Two red rings frame the clear band round the drum of a rolling cat toy, one at each edge, which makes 200,000 a year. Measured from the axle and the drum's middle plane, each ring sits on a cylinder of 26.8 mm radius that runs from 5.7 to 6.9 mm out; at 5.7 mm a step rises to 27.5 mm radius, and the ring is slid on against it from the wheel's side. A tyre turns beside it with its face at 7.8 mm and can lean 0.5 mm inward, the floor lies 30 mm from the axle, and the loads are a paw's touch and up to 10 N inward from the edge of a charging plug.

The seat behind the ring takes the plug's push, so the ring mainly has to look clean and stay clear of the tyre and the floor. Red ABS, injection moulded, gives the colour without paint. It is glued, so the bore leaves 0.04 mm all round for the film.

The ring fills the seat's full 1.2 mm width and ends flush at 6.9 mm. That keeps 0.9 mm to the tyre, or 0.4 mm when the tyre leans. Its outer radius of 28 mm covers the step with 0.5 mm to spare and still clears the floor by 2 mm.

A small bevel inside the leading edge clears the corner of the seat and helps the ring on. The outside tapers by 0.03 mm for release from the mould.

CAD program (FreeCAD, mm):

```python
"""Light ring."""

import FreeCAD as App
import Part
from FreeCAD import Vector

BAND_W = 5.7
RING_SEAT_R, RING_R, SHOULDER_W = 26.8, 28, 6.9


def turned(*points):
    """A solid of revolution about Z through (r, z)."""
    outline = [Vector(r, 0, z) for r, z in points]
    face = Part.Face(Part.makePolygon(outline + outline[:1]))
    return face.revolve(Vector(0, 0, 0), Vector(0, 0, 1), 360)


r = RING_SEAT_R + 0.04  # room for the glue
ring = turned((r + 0.2, BAND_W), (RING_R, BAND_W), (RING_R - 0.03, SHOULDER_W), (r, SHOULDER_W), (r, BAND_W + 0.3))

result = ring
Part.show(result)
```
